Each rear wheel of an 8 kg mower is driven by a gearmotor that must be held in the housing's side wall and sealed there. Take the gearbox face as z = 0, with z toward the wheel. The gearbox is 42 mm across, with four M4 threads on a 35 mm circle and a 12 mm shaft; the housing has a 47 mm bore whose mouth is at z = 0, with four screw holes on a 50 mm square. An O-ring on the gearbox begins at z = -8, and the wheel's hub at z = 13. A standard 12 x 22 x 6 shaft seal is to be used. Torque peaks at 6 N m, and the wheel puts 44 N on the shaft at z = 45. Mud and hose water are constant. Quantity: 60,000 a year.

One moulding can centre the gearbox, clamp it and hold its shaft seal. A 46.8 mm spigot enters the housing's bore and fits round the gearbox with 0.08 mm of radial play; it stops at z = -7, short of the O-ring.

The plate is 62 mm square and 4 mm thick. At 6 N m the four outer screws see 6 / (4 x 0.0354) = 42 N each, which is light. PA6-GF30 stands the clamping of the screws and the wheel's side load.

In front, a 27.4 mm nose takes the shaft seal and ends at z = 10.5, 2.5 mm short of the wheel's hub. It also just clears the heads of the gearbox screws. Water could still pass along those screws, so a groove 1.15 mm deep in the back takes a 1.5 mm O-ring against the gearbox face. Everything draws along the shaft, so the mould needs no slides.

The model, in OpenSCAD:

```openscad
// Motor mount.

$fn = 96;

DRAFT = 1.0;
CLEAR_4 = 4.4;
SHAFT_D = 12;
GEARBOX_D = 42;
GEARBOX_PCD = 35;
MOUNT_THICK = 4;
MOUNT_PITCH = 50;
MOUNT_HALF = 31;
MOUNT_SPIGOT = 46.8;
LIP_SEAL_D = 22;
LIP_SEAL_W = 6;
FACE_CORD = 1.5;
FACE_GROOVE = 1.15;
GEARBOX_RING = 17;

half = MOUNT_HALF;
nose = MOUNT_THICK + LIP_SEAL_W + 0.5;
corner = 6;
eps = 0.01;

function lean(height, angle = DRAFT) = abs(height) * tan(angle);

function polar(r, angle) = [r * cos(angle), r * sin(angle)];

function bolt_circle(pcd, count, start = 0) =
    [for (k = [0 : count - 1]) polar(pcd / 2, start + k * 360 / count)];

function mount_holes() =
    [for (a = [-1, 1], b = [-1, 1]) [a * MOUNT_PITCH / 2, b * MOUNT_PITCH / 2]];

// A half section (r, z), revolved about z.
module section(points) {
    rotate_extrude() polygon(points);
}

// A square plate with rounded corners that narrows by the draft.
module plate() {
    hull()
        for (x = [-1, 1], y = [-1, 1])
            translate([x * (half - corner), y * (half - corner), 0])
                cylinder(h = MOUNT_THICK, r1 = corner, r2 = corner - lean(MOUNT_THICK));
}

// A round boss or core pin that narrows by the draft from z0 to z1.
// It runs on past its ends by before and after, at the same draft.
module peg(d, z0, z1, before = 0, after = 0) {
    height = abs(z1 - z0);
    translate([0, 0, z0])
        rotate([z1 < z0 ? 180 : 0, 0, 0])
            translate([0, 0, -before])
                cylinder(h = height + before + after,
                         r1 = d / 2 + lean(before),
                         r2 = d / 2 - lean(height + after));
}

// It takes an O-ring that lies on the gearbox's face, from z = 0 upward.
module face_groove(bore) {
    difference() {
        translate([0, 0, -eps])
            cylinder(h = FACE_GROOVE + eps, d = bore + 2 * FACE_CORD + 0.8);
        translate([0, 0, -2 * eps])
            cylinder(h = FACE_GROOVE + 4 * eps, d = bore - 0.4);
    }
}

module spigot() {
    section([
        [GEARBOX_D / 2 + 0.08, eps],
        [GEARBOX_D / 2 + 0.08, 0],
        [GEARBOX_D / 2 + 0.2, -6],
        [GEARBOX_D / 2 + 0.6, -7],
        [MOUNT_SPIGOT / 2 - 0.6, -7],
        [MOUNT_SPIGOT / 2 - 0.1, -6],
        [MOUNT_SPIGOT / 2, -3],
        [MOUNT_SPIGOT / 2, eps]
    ]);
}

// The shaft's hole and the lip seal's seat.
module seal_bore() {
    section([
        [0, -eps],
        [SHAFT_D / 2 + 0.9, -eps],
        [SHAFT_D / 2 + 0.9, 0],
        [SHAFT_D / 2 + 1, MOUNT_THICK],
        [LIP_SEAL_D / 2, MOUNT_THICK],
        [LIP_SEAL_D / 2, nose - 0.5],
        [LIP_SEAL_D / 2 + 0.4, nose],
        [LIP_SEAL_D / 2 + 0.4, nose + eps],
        [0, nose + eps]
    ]);
}

difference() {
    union() {
        plate();
        spigot();
        peg(LIP_SEAL_D + 5.4, MOUNT_THICK, nose, before = eps);
    }
    seal_bore();
    face_groove(GEARBOX_RING);
    for (at = concat(mount_holes(), bolt_circle(GEARBOX_PCD, 4)))
        translate([at[0], at[1], 0])
            peg(CLEAR_4 + 0.1, MOUNT_THICK, 0, before = eps, after = eps);
}
```
